When a drone's winch pulls its cargo home, two of these parts enter lock blocks and then carry the load in flight.

Datum: top face of the hook bar on which the part stands, z up.

- The bar's wall is 2 mm thick with a 12.5 mm hole; there is room below it for a thin nut of 18 mm across flats.
- The block's lower end is at z = 6 when locked. Its bore is 29 mm, with a 3 mm rounding at the mouth. A line guide over the bore reaches down to z = 44.
- An 8 mm bolt then slides in, level, with its top at z = 28 and its nose 9 mm from the axis.
- The winch must be able to lift the part 3 mm off the bolt, and no more.
- A 1.5 mm winch line runs down the axis and may lean either way. Below the part it turns level and runs along the bar to the other one. A 10 mm ball on it there must not pass the bore: if one fall of the line parts, it holds the load on the other.
- Load: 390 N each at full thrust, on one side of the head.
- Annual need: 60.

The shape is a mushroom with a hole down its stem. I turn it from 7075 hexagon bar, so the 36 mm hexagon stays as a flange to hold with a spanner.

The head's underside is at z = 28, on the bolt. At 28 mm across it overlaps the bolt's nose by 5 mm, and the 16 mm neck clears it by 1 mm. The flange is 3 mm thick, so it meets the block after exactly 3 mm of lift.

Above its rim the head tapers to 12 mm. With the block's mouth 35 mm wide, it finds its way in from 11.5 mm off centre. Its top is at z = 40, so at full lift it stays 1 mm under the line guide.

The weakest section is the 9.4 mm undercut above the M12 thread. With 390 N acting 12.5 mm off the axis it sees about 73 MPa, far below yield. The 5 mm bore is rounded by 3 mm at the top and 2 mm at the bottom, so the line meets no edge where it leans or turns into the bar, and the 10 mm ball cannot pass.

A collar of 12.3 mm, 1.5 mm long, under the flange centres the part in the bar's 12.5 mm hole, to within 0.1 mm. With only the 9.4 mm undercut in that hole, the part could be tightened 1.55 mm off, while its head has 0.5 mm of play in the block; two such parts might not enter together. The collar ends within the bar's wall, so the nut doesn't meet it. The 3 mm undercut lies below it, and a 6 mm nut still holds on 3.5 mm of thread, ample for this load.

CAD program (CadQuery, mm):

```python
"""Cargo spigot."""

import math
import cadquery as cq

BODY_Z0 = 454
FLOOR_T = 3
FLOOR_Z = BODY_Z0 + FLOOR_T
BOLT_D = 8
BOLT_Z = 15
HOOK_H = 30
HOOK_GAP = 3
SPIGOT_FLANGE, SPIGOT_FLANGE_T, SPIGOT_NECK, SPIGOT_HEAD, SPIGOT_TIP, SPIGOT_M, SPIGOT_TAIL, SPIGOT_BORE = 36, 3, 16, 28, 12, 12, 12, 5
SPIGOT_HEAD_H, SPIGOT_MOUTHS = 12, (2, 3)  # the mouths' radii, below and above
SPIGOT_COLLAR, SPIGOT_COLLAR_L = 12.3, 1.5  # centres the spigot in the bar's hole, and ends within the bar's wall
CASE_Z1 = 415


def turned(points):
    """Revolves (diameter, z) points about z."""
    return cq.Workplane("XZ").polyline([(d / 2, z) for d, z in points]).close().revolve(360, (0, 0), (0, 1))


HOOK_Z = CASE_Z1 + HOOK_GAP + HOOK_H
SPIGOT_UNDER = FLOOR_Z + BOLT_Z + BOLT_D / 2 - HOOK_Z  # the head's underside lies on the bolt; the winch can lift it 3 off, until the flange meets the block
SPIGOT_TOP = SPIGOT_UNDER + SPIGOT_HEAD_H


def make_cargo_spigot():
    part = turned([(0, -SPIGOT_TAIL), (SPIGOT_M - 2.4, -SPIGOT_TAIL), (SPIGOT_M, 1.2 - SPIGOT_TAIL), (SPIGOT_M, -SPIGOT_COLLAR_L - 3), (SPIGOT_M - 2.6, -SPIGOT_COLLAR_L - 3), (SPIGOT_M - 2.6, -SPIGOT_COLLAR_L),
                   (SPIGOT_COLLAR, -SPIGOT_COLLAR_L), (SPIGOT_COLLAR, 0), (SPIGOT_NECK, 0),
                   (SPIGOT_NECK, SPIGOT_UNDER), (SPIGOT_HEAD, SPIGOT_UNDER), (SPIGOT_HEAD, SPIGOT_UNDER + 3), (SPIGOT_TIP, SPIGOT_TOP), (0, SPIGOT_TOP)])
    flange = cq.Workplane("XY").polygon(6, SPIGOT_FLANGE / math.cos(math.pi / 6)).extrude(SPIGOT_FLANGE_T)
    part = part.union(flange)
    part = part.cut(cq.Workplane("XY", origin=(0, 0, -SPIGOT_TAIL)).circle(SPIGOT_BORE / 2).extrude(SPIGOT_TOP + SPIGOT_TAIL))
    for end, radius in zip(("<Z", ">Z"), SPIGOT_MOUTHS):
        part = part.faces(end).edges(cq.selectors.RadiusNthSelector(0)).fillet(radius)
    return part


result = make_cargo_spigot()
```
